A folding wooden rule is set against the work at its end thousands of times, so the end grain needs a cap whose outer face is the zero of the scale. The leg is 19.05 mm wide and 4.86 mm thick, its wood may be cut back anywhere within 10 mm of the zero to let the cap in, and the cap must lie flush with both broad faces and both edges while hiding as few of the 1/16 inch marks as it can. It meets knocks, drops, sweat and a 5 N push, and 40,000 are used a year.

At 40,000 a year a cap folded from strip in a progressive die is quick to make. Ductile C260 brass, 0.61 mm thick, takes the bends at an inside radius of 0.5 mm and does not rust.

It is a channel as wide as the leg, with an end wall and two cheeks. It measures 4.86 mm over the cheeks, so it lies flush and leaves 3.64 mm of wood between them. The cheeks are 7.74 mm long and hide the marks below 5/16 inch.

A 2 mm hole goes through both cheeks, 4.5 mm from the zero and midway across the width. Countersinks of 2.7 mm, 0.35 mm deep, let a rivet close flush on both faces. One rivet is enough to stop the cap pulling off, as pushes on the end go straight into the wood.

CAD program (CadQuery, mm):

```python
"""Tip. A channel over the leg's end; its outside, at x = 0, is the rule's zero."""

import cadquery as cq

INCH = 25.4
WIDTH = 3 / 4 * INCH
PLATE_T = 0.91                          # each outer plate of the rule's middle joint, whose stack is as thick as the leg
MID_T = 3.04                            # the plate between those two
THICK = MID_T + 2 * PLATE_T
ROOM = 0.2                              # between wood and the edges of the brass, so that neither bottoms
RIVET_HOLE, RIVET_HEAD = 2, 2.7         # a set rivet has swollen to fill its holes
TIP_L = 5 / 16 * INCH
CHEEK_L = TIP_L - ROOM
TIP_T, TIP_BEND_R = 0.61, 0.5
TIP_RIVET = 4.5                         # from the end

inside = (
    cq.Workplane("XY", origin=(TIP_T, 0, 0))
    .box(2 * TIP_L, WIDTH, THICK - 2 * TIP_T, centered=(False, True, True))
    .edges("|Y and <X").fillet(TIP_BEND_R)
)

tip = (
    cq.Workplane("XY")
    .box(CHEEK_L, WIDTH, THICK, centered=(False, True, True))
    .edges("|Y and <X").fillet(TIP_BEND_R + TIP_T)
    .cut(inside)
)
for cheek in (">Z", "<Z"):
    tip = (
        tip.faces(cheek).workplane(origin=(TIP_RIVET, 0, 0))
        .cskHole(RIVET_HOLE, RIVET_HEAD, 90)
    )

result = tip
```
